- The fixed plate of a small holding brake: springs press a friction disc against it.
- Datum: the rubbed face, z = 0, and the shaft axis; z points away from the disc. Angles from +x.
- Disc: lining 42 to 50 mm across, pressed on with 118 N; the plate takes 0.95 N m from it.
- Support: three spacers of 5 mm diameter end at z = 0, radius 28, at 30, 150 and 270°. M2.5 countersunk screws with 5.6 mm heads run through them. The armature, a ring of the plate's outline that presses the disc on, slides on these spacers and leaves its own 0.95 N m to them.
- Four M3 screws of the housing pass at radius 28, at 45, 135, 225 and 315°, without touching.
- A turning hub, 23 mm across its corners, reaches z 1.25 with its circlip.
- Room: 68 mm across; the housing starts at z 2.95, and nothing may stand above the plate's back.
- Dry, with brake dust, about 100 °C.
- 20,000 a year.

A flat ring with holes is a stamping. DC01 blanks cleanly and zinc keeps it from rusting.

At 2.5 mm thick the plate leaves 0.45 mm to the housing. The countersinks are 5.9 mm wide and 1.5 mm deep, so the heads sink 0.15 mm below the back and 1 mm of steel remains under them. They are drilled in a jig after blanking.

The bore is 40 mm. That is 1 mm a side inside the lining, so the whole lining bears, and it is far from the hub.

Outside it measures 64 mm. The housing's screws pass through slots 4 mm wide that are open at the rim. Closed holes would leave a web of 2 mm, less than the sheet's thickness and easily torn in punching. The slots end at radius 26, still 1 mm outside the lining.

Each spacer screw takes a third of the plate's torque, 0.95 / 0.028 / 3 = 11 N, and as much again from the armature, which its clamping carries with ease.

The part in OpenSCAD (millimetres):

```openscad
// Brake plate.

$fn = 192;
eps = 0.01;

CLEAR_2_5 = 2.9;  // clearance hole of an M2.5 thread
BRAKE_D = 64;
BRAKE_R = 28;
SPACER_ANGLES = [30, 150, 270];
PLATE_T = 2.5;
PLATE_ID = 40;
PLATE_HEAD_D = 5.6;
PLATE_HEAD_SUNK = 0.15;
PLATE_SINK_D = PLATE_HEAD_D + 2 * PLATE_HEAD_SUNK;
SCREW_SLOT_W = 4;
HOUSING_ANGLES = [45, 135, 225, 315];  // of its screws, on the brake's circle


// The blank of plate and armature.
module brake_ring(bore) {
    difference() {
        circle(d = BRAKE_D);
        circle(d = bore);
        for (a = HOUSING_ANGLES)
            rotate(a)
                hull()
                    for (x = [BRAKE_R, BRAKE_R + 10])
                        translate([x, 0])
                            circle(d = SCREW_SLOT_W);
    }
}

// Through hole with a 90 degree countersink, its top at z = 0.
module countersink_hole(d, sink_d, depth) {
    sink_h = (sink_d - d) / 2;
    translate([0, 0, -depth - eps])
        cylinder(d = d, h = depth + 2 * eps);
    translate([0, 0, -sink_h])
        cylinder(r1 = d / 2, r2 = sink_d / 2 + eps, h = sink_h + eps);
}


difference() {
    linear_extrude(PLATE_T)
        brake_ring(PLATE_ID);
    for (a = SPACER_ANGLES)
        rotate(a)
            translate([BRAKE_R, 0, PLATE_T])
                countersink_hole(CLEAR_2_5, PLATE_SINK_D, PLATE_T);
}
```
